A breaker clips on a 35 mm top-hat rail. This sliding piece snaps behind one lip and lets go when a release slide is pulled.

Datum: the rail's front face and the case's end; sizes are from these. The lip is 1 mm thick, with its edge 27.5 mm from the end. The piece moves along the case, away from the lip, by 2.5 mm, while the release slide moves 3 mm forward. The slide's driving face lies 2.8 to 4.5 mm in front of the rail face, about 5 mm from the end, between pillars 6.6 mm apart.

A 2.6 mm coil spring, 1.5 mm behind the rail face, pushes with 1.9 to 3.8 N at 23.5 mm from the end; it must also return the slide. The case opening at the lip is 8.3 mm wide, and the case reaches 5.4 mm behind the rail face. Guides can be moulded on side walls 15.2 mm apart.

Pulling on the breaker loads each piece with 25 N. It must snap on by a straight push. 1.6 million a year.

Ramp, guide and hook belong in one piece, so I mould it. PBT with 30 % glass is stiff and slides well enough on the ramp.

A flat spine, 1.2 mm thick and 13 mm wide, runs from the foot into the head. Its edges slide in the case's guides from end to end, so the off-centre spring cannot tip it.

The foot is 6 mm wide and passes between the pillars. Its ramp stands at 40 degrees: 3 mm of slide gives 2.5 mm of travel, and it is steep enough for the spring to drive the slide back.

The head is 8 mm wide. Its holding face lies 1.15 mm behind the rail's front face, just clear of the 1 mm lip. A small wedge at its root bears on the lip's edge and takes up the play. The tip has a lead-in of about 30 degrees, so a straight push moves it aside. Two pockets leave a 1.2 mm web in the thick head, to keep the walls even.

CAD program (CadQuery, mm):

```python
"""Catch. Its spine's edges run in the shells from foot to head. Its tip has a lead-in of about 30 degrees and reaches 1.3 behind
the lip of the EN 60715 TH35 rail, where the wedge at its root bears on the lip, 0.5 before the catch's stop."""

from math import radians, tan
import cadquery as cq

DRAFT = 0.5
CATCH_X = 4
CATCH_TOP = 25.3
CATCH_SEAT = (14, 23.5)
CATCH_TIP, CATCH_SLOT, WEDGE_U, WEDGE_Z = 29.3, 1.15, -0.5, (27.5, 28.15)
SPINE_T, SPINE_X, FOOT_X, FOOT_LOW = 1.2, 6.5, 3, 3.6
RAMP = 40
RAMP_FOOT = (2.6, 4.6)


def box(u0, u1, z0, z1):
    return [(u0, z0), (u1, z0), (u1, z1), (u0, z1)]


def ramp(u):
    return (u, RAMP_FOOT[1] + (u - RAMP_FOOT[0]) * tan(radians(RAMP)))


def side(x=0):
    """The plane of the side outlines at x."""
    return cq.Plane(origin=(x, 0, 0), xDir=(0, -1, 0), normal=(-1, 0, 0))


def prism(outline, x0, x1):
    """A side outline extruded from x0 to x1, narrowing by the draft."""
    wire = cq.Wire.makePolygon([cq.Vector(u, z, 0) for u, z in outline], close=True)
    end = wire.offset2D(-abs(x1 - x0) * tan(radians(DRAFT)), "intersection")[0]
    return cq.Solid.makeLoft([wire.moved(cq.Location(side(x0))), end.moved(cq.Location(side(x1)))], True)


toe = ramp(6.7)
foot = [(0.5, FOOT_LOW), (3.8, FOOT_LOW), (7.3, 6.4), (7.3, toe[1]), toe, RAMP_FOOT, (0.5, RAMP_FOOT[1] + 2)]
head = [(0.5, CATCH_SEAT[1]), (0.5, CATCH_TOP), (WEDGE_U, CATCH_TOP), (WEDGE_U, WEDGE_Z[0]), (-CATCH_SLOT, WEDGE_Z[1]), (-CATCH_SLOT, CATCH_TIP),
        (-1.8, CATCH_TIP), (-5.2, 27.2), (-5.2, CATCH_SEAT[1])]
part = cq.Workplane()
for outline, half in ((box(0, SPINE_T, FOOT_LOW, CATCH_TOP), SPINE_X), (foot, FOOT_X), (head, CATCH_X)):
    for way in (-1, 1):
        part = part.union(prism(outline, 0, way * half))
for way in (-1, 1):
    part = part.cut(prism(box(-4, -1.8, 24.7, 26.5), way * CATCH_X, way * SPINE_T / 2))

result = part
```
